We need the rear piece of a small fibre plug: it closes the housing, backs the ferrule's spring and lets a finger release the latch. 20,000 a year.

From the housing's front face, latch on top:
- Housing: 4.47 mm square, ends at 20.5 mm. Its round bore widens from 3.1 mm at 12.7 mm to 3.26 mm at the end. Side windows, 1.4 mm wide, run from 12.4 to 14 mm.
- Spring: 2.7 mm outside, bears at 12.7 mm with up to 7 N. The ferrule's 1.8 mm stem must stop there too.
- Latch lever: springs from the front; its free tip at 14.5 mm is 2.3 mm wide, with its top 7.4 mm above the axis. It needs up to 5 N and several millimetres of travel. Loose leads must not catch under the tip.
- A 0.9 mm lead passes through and slides 1.2 mm.
- A soft boot follows behind 24.5 mm.

Prongs and trigger both have to spring, so the piece is moulded in acetal.

Two prongs, parted by a 1.2 mm slit, carry barbs 3.9 mm across. In the bore each bends in by about 0.4 mm, within the 0.6 mm it has, then drops into its window. Their front ends back the spring and stop the stem. Behind the prongs a round shank fills the housing's mouth with 0.1 mm play and takes side loads. The passage starts at 1.1 mm, so the lead slides.

The trigger rises from the collar's rear and arches forward over the lever's tip to 13.7 mm, so a lead cannot hook under it. It is 3 mm wide and only 0.8 mm thick, and gets its travel from an arm about 10 mm long. The estimated strain of 2.5 to 2.8% has to be proved by cycling.

A 3 mm tail on a 2.6 mm neck holds the boot.

The model, in CadQuery:

```python
"""LC back."""

from math import copysign, radians, tan
import cadquery as cq

DRAFT, BORE_DRAFT = 0.6, 0.5
SLOPE, BORE_SLOPE = (tan(radians(angle)) for angle in (DRAFT, BORE_DRAFT))
BREAK = 0.2
PLAY = 0.2
OVERTRAVEL = 0.3  # a barb goes so far past its catch before its piece seats
LEAD_D = 0.9
GRIP_H = 7.35
LEAD_SLIP = LEAD_D + PLAY  # the passage's narrow end: the lead slides in it when the ferrule retreats
TAIL_RAMP = 1
LC_SIDE, LC_ROUND, LC_L = 4.47, 0.4, 20.5
TRIGGER_W = 3
TRIGGER_T = 0.8
TRIGGER_R = 2
TRIGGER_Y = 8.5
TRIGGER_Z = 13.7
LC_FLANGE_Z = 3.7
LC_FLANGE_L = 2
LC_BORE = 3
LC_SPRING = {"wire": 0.4, "outer": 2.7, "active_coils": 9, "free_length": 9.2, "fitted_length": 7}  # 5.5 N mated
LC_SPRING_Z = LC_FLANGE_Z + LC_FLANGE_L
LC_SPRING_END = LC_SPRING_Z + LC_SPRING["fitted_length"]
LC_BARB_END, LC_BARB_D, LC_BARB_W, LC_PRONG_W, LC_SPLIT_W, LC_SPLIT_END = 14, 3.9, 1.2, 2, 1.2, 18.3
LC_BACK_END, LC_TAIL_NECK, LC_TAIL_D, LC_TAIL_Z, LC_TAIL_END = 24.5, 2.6, 3, 26, 28.5


def turned(*profile):
    """A round piece from its (diameter, z) corners."""
    return (
        cq.Workplane("XZ")
        .polyline([(d / 2, z) for d, z in profile])
        .close()
        .revolve(360, (0, 0, 0), (0, 1, 0))
    )


def split(width, root, mouth):
    """A drafted slit right through along y, round at its root."""
    centre = root + copysign(width / 2, mouth - root)
    flare = width / 2 + abs(mouth - centre) * SLOPE
    return (
        cq.Workplane("XZ")
        .moveTo(-width / 2, centre)
        .lineTo(-flare, mouth)
        .lineTo(flare, mouth)
        .lineTo(width / 2, centre)
        .threePointArc((0, root), (-width / 2, centre))
        .close()
        .extrude(GRIP_H / 2, both=True)
    )


def lc_bore(z):
    """The diameter of the housing's drafted bore."""
    return LC_BORE + 2 * (z - LC_SPRING_Z) * BORE_SLOPE


def lc_back_cores():
    """The slit between the back's prongs, and the passage in which the lead slides when the ferrule retreats."""
    slit, start = split(LC_SPLIT_W, LC_SPLIT_END, LC_SPRING_END), LC_SPLIT_END - LC_SPLIT_W
    passage = turned((0, start), (LEAD_SLIP, start), (LEAD_SLIP + 2 * (LC_TAIL_END - start) * SLOPE, LC_TAIL_END), (0, LC_TAIL_END))
    return slit, passage


top, collar, under, inside = LC_SIDE / 2, LC_L + OVERTRAVEL, TRIGGER_Y - TRIGGER_T, LC_BACK_END - TRIGGER_T
nose, neck = (lc_bore(z) - PLAY / 2 for z in (LC_SPRING_END, collar))

# Two barbs, on prongs that spring inward
barbs = turned(
    (0, LC_SPRING_END), (nose, LC_SPRING_END), (LC_BARB_D, LC_BARB_END - 0.3), (LC_BARB_D, LC_BARB_END), (0, LC_BARB_END)
).intersect(cq.Workplane("XY").box(LC_SIDE, LC_BARB_W, LC_L, centered=(True, True, False)))

# Behind the prongs the shank fills the housing's mouth, which takes side loads
shank = turned(
    (0, LC_SPRING_END), (nose - BREAK, LC_SPRING_END), (nose, LC_SPRING_END + BREAK), (neck, collar), (neck, LC_BACK_END),
    (LC_TAIL_NECK, LC_BACK_END), (LC_TAIL_NECK, LC_TAIL_Z), (LC_TAIL_D, LC_TAIL_Z), (LC_TAIL_D, LC_TAIL_END - TAIL_RAMP),
    (LC_TAIL_NECK, LC_TAIL_END), (0, LC_TAIL_END),
)
prong_sides = (
    cq.Workplane("XY", origin=(0, 0, LC_SPRING_END))
    .rarray(1, 2 * LC_PRONG_W, 1, 2)
    .rect(LC_SIDE, LC_PRONG_W)
    .extrude(LC_SPLIT_END - LC_SPLIT_W - LC_SPRING_END)
)
flange = (
    cq.Workplane("XY", origin=(0, 0, collar))
    .rect(LC_SIDE, LC_SIDE)
    .extrude(LC_BACK_END - collar)
    .edges("|Z")
    .fillet(LC_ROUND)
)

# The trigger arches over the lever's tip: a finger presses it clear of the port, and leads can't snag
trigger = (
    cq.Workplane("YZ")
    .polyline([(0, collar), (top, collar), (top, inside), (under, inside), (under, TRIGGER_Z), (TRIGGER_Y, TRIGGER_Z),
               (TRIGGER_Y, LC_BACK_END), (0, LC_BACK_END)])
    .close()
    .extrude(TRIGGER_W / 2, both=True)
    .edges(cq.selectors.NearestToPointSelector((0, under, inside)))
    .fillet(TRIGGER_R - TRIGGER_T)
    .edges(cq.selectors.NearestToPointSelector((0, TRIGGER_Y, LC_BACK_END)))
    .fillet(TRIGGER_R)
    .edges(cq.selectors.NearestToPointSelector((0, top, inside)))
    .fillet(TRIGGER_T)
)

back = barbs.union(shank).cut(prong_sides).union(flange).union(trigger)
for core in lc_back_cores():
    back = back.cut(core)

result = back
```
